- Two uprights stand beside the front end of an output conveyor. This piece joins their tops, so that the light barrier and the stop between them stay in line.
- Uprights: 30 × 30 mm, axes 280 mm apart, tops 227 mm above the deck. Each has an M8 thread in its centre, 23 mm deep.
- The belt runs 111 mm above the deck, and the stop's top edge lies 138 mm above it. Hands reach in over the stop and under the bridge to take parts out.
- Load: someone leans on the middle with 200 N.
- People handle it all day, so nothing sharp or raised on top.
- Needed: five a year.

Leaning hands decide the section. I take 30 × 30 mm slotted profile, the same width as the uprights: 200 × 280/4 = 14 N m over 2,490 mm³ gives 5.6 MPa, and the middle sinks less than 0.1 mm.

The rail lies on top of the uprights and not between them, so one vertical screw at each end does the whole joint. It is 310 mm long and ends flush with their outer faces. Underneath, 116 mm stays free above the belt, and 227 − 138 = 89 mm above the stop, where the hands go in.

At 15 mm from each end there is an 8.4 mm hole with a 14 mm counterbore, 9 mm deep. An M8 cap head is 8 mm high, so it disappears below the surface. An M8 × 40 screw then reaches 19 mm into the upright.

The ends need no thread. Their open cores can take press-in caps, which cover the sawn edges.

CAD program (FreeCAD, mm):

```python
"""Bridge rail. It runs along z from its first end at z = 0, and its top faces +y."""

import FreeCAD as App
import Part
from FreeCAD import Vector

BACK, UP = Vector(0, 1, 0), Vector(0, 0, 1)
CLEAR = {3: 3.4, 4: 4.5, 5: 5.5, 6: 6.6, 8: 8.4}
SLOT_OPENING, SLOT_LIP, SLOT_CAVITY, SLOT_WALL, SLOT_FLOOR, SLOT_DEPTH = 8.2, 2.1, 16.5, 5, 8.5, 9
CAGE = 30
CAGE_CORE = 6.8
BOLT_SINK = 14
PLATE_T = 6
OUTPUT_X = 820
OUTPUT_LANE_WIDTH = 238
OUTPUT_XS = [OUTPUT_X + s * (OUTPUT_LANE_WIDTH / 2 + PLATE_T + CAGE / 2) for s in (-1, 1)]


def bore(part, d, start, length, along):
    tool = Part.makeCylinder(d / 2, length, start, along)
    # Turn the seam towards the open length of the slot
    tool.rotate(start, along, 90)
    return part.cut(tool)


def slotted(size):
    """A square with a T-slot in the middle of its bottom, right, top and left face."""
    half = [(SLOT_OPENING / 2, 0), (SLOT_OPENING / 2, SLOT_LIP), (SLOT_CAVITY / 2, SLOT_LIP), (SLOT_CAVITY / 2, SLOT_WALL), (SLOT_FLOOR / 2, SLOT_DEPTH)]
    edge = 1
    side = [(edge - size / 2, 0)] + [(-u, v) for u, v in half] + [(u, v) for u, v in half[::-1]] + [(size / 2 - edge, 0)]
    points = []
    for cos, sin in ((1, 0), (0, 1), (-1, 0), (0, -1)):
        points += [Vector(u * cos - (v - size / 2) * sin, u * sin + (v - size / 2) * cos, 0) for u, v in side]
    return points


def profile(length, bolts=()):
    """A cut length along z.
    bolts: (z, side of the head) of counterbored holes."""
    outline = slotted(CAGE)
    part = Part.Face(Part.makePolygon(outline + outline[:1])).extrude(UP * length)
    part = part.cut(Part.makeCylinder(CAGE_CORE / 2, length))
    for z, side in bolts:
        start = UP * z + side * (CAGE / 2)
        part = bore(part, CLEAR[8], start, CAGE, -side)
        part = bore(part, BOLT_SINK, start, SLOT_DEPTH, -side)
    return part.removeSplitter()


length = OUTPUT_XS[1] - OUTPUT_XS[0] + CAGE

result = profile(length, bolts=[(CAGE / 2, BACK), (length - CAGE / 2, BACK)])
Part.show(result)
```
